At the front of a boom's sliding tube, a pair of plates carries the tilting head. Each is welded to one side of the tube, which is 150 mm high. Dimensions are from the tube's front end and its centreline.

- A cross tube of 64 mm outside diameter, the head's hinge: 55 mm ahead, 37 mm below. It is welded in. Load per plate 23 kN, back and down.
- A rocker's pin, 30 mm, in a bush of 34 mm outside diameter and 12 mm length: 130 mm behind the end, 95 mm above. Load per plate 18 kN, back and up.
- A cylinder's pin with 40 mm caps, between the plates: 230 mm behind, 122 mm above. It must draw out sideways past the plate.

The rocker swings 13 mm outside the tube's wall. Outdoor work, 300 a year.

The rocker leaves 13 mm, so the plate is 12 mm thick, which also matches the bush's length. The bush then bears 18 kN / (30 x 12 mm) = 50 MPa, acceptable for a lined bronze bush.

Both loads pull backward on a plate that overhangs the tube's end. I run it about 400 mm back along the tube's side, so the weld is long and lies on the wall instead of ending at the tube's mouth.

The hinge bore is 64.3 mm, a slip fit for setting the cross tube before welding, with a 47 mm outer radius around it. The rocker's eye has a radius of 33 mm, which leaves 16 mm of steel round the bush.

The upper edge is hollowed to a 36 mm radius about the cylinder's pin. A 40 mm cap and its pin pass through there without removing anything else.

S355 plate, laser cut. The rocker bores are finished in line once both plates are on the tube.

The model, in FreeCAD:

```python
"""Nose cheek. Measured from the boom's pivot, x forward along the tube and y up: the tube's front end is at x = 1965, its centreline at y = 115."""

import FreeCAD as App
import Part
from FreeCAD import Vector
from math import acos, atan2, cos, degrees, dist, radians, sin

FIT_UP = 0.3
BUSH_WALL = 2
BOOM_AXIS = 115
SLEEVE_H = 150
SLEEVE_TOP, SLEEVE_LOW = BOOM_AXIS + SLEEVE_H / 2, BOOM_AXIS - SLEEVE_H / 2
TELESCOPE_AXIS = 237
TELESCOPE_PINS = (100, 1735)
TILT_PIN = (2020, 78)
ROCKER_PIN = (1835, 210)
LINK_PIN_D = 30
NOSE_T = 12
NOSE_ROOT = 1560
NOSE_TUBE = (64, 11)


def polar(r, angle, centre=(0, 0)):
    return Vector(centre[0] + r * cos(radians(angle)), centre[1] + r * sin(radians(angle)), 0)


def wrap(*discs):
    """The outline of a band laid anticlockwise round discs (x, y, r); a negative r is a hollow, 0 a corner."""
    pairs = list(zip(discs, discs[1:] + discs[:1]))
    normals = [degrees(atan2(b[1] - a[1], b[0] - a[0]) - acos((a[2] - b[2]) / dist(a[:2], b[:2]))) for a, b in pairs]
    edges = []
    for (a, b), before, after in zip(pairs, normals[-1:] + normals, normals):
        if a[2]:
            sweep = (after - before) % 360 if a[2] > 0 else -((before - after) % 360)
            edges.append(Part.Arc(*(polar(a[2], before + sweep * f, a) for f in (0, 0.5, 1))).toShape())
        edges.append(Part.LineSegment(polar(a[2], after, a), polar(b[2], after, b)).toShape())
    return Part.Face(Part.Wire(edges))


def drill(shape, point, d):
    return shape.cut(Part.makeCylinder(d / 2, NOSE_T + 2, Vector(*point, -1)))


part = wrap(
    (NOSE_ROOT + 15, SLEEVE_LOW + 32, 15),
    (*TILT_PIN, 47),
    (*ROCKER_PIN, 33),
    (TELESCOPE_PINS[1], TELESCOPE_AXIS, -36),
    (NOSE_ROOT + 55, SLEEVE_TOP - 30, 15),
).extrude(Vector(0, 0, NOSE_T))
part = drill(part, TILT_PIN, NOSE_TUBE[0] + FIT_UP)
part = drill(part, ROCKER_PIN, LINK_PIN_D + 2 * BUSH_WALL)

result = part
Part.show(result)
```
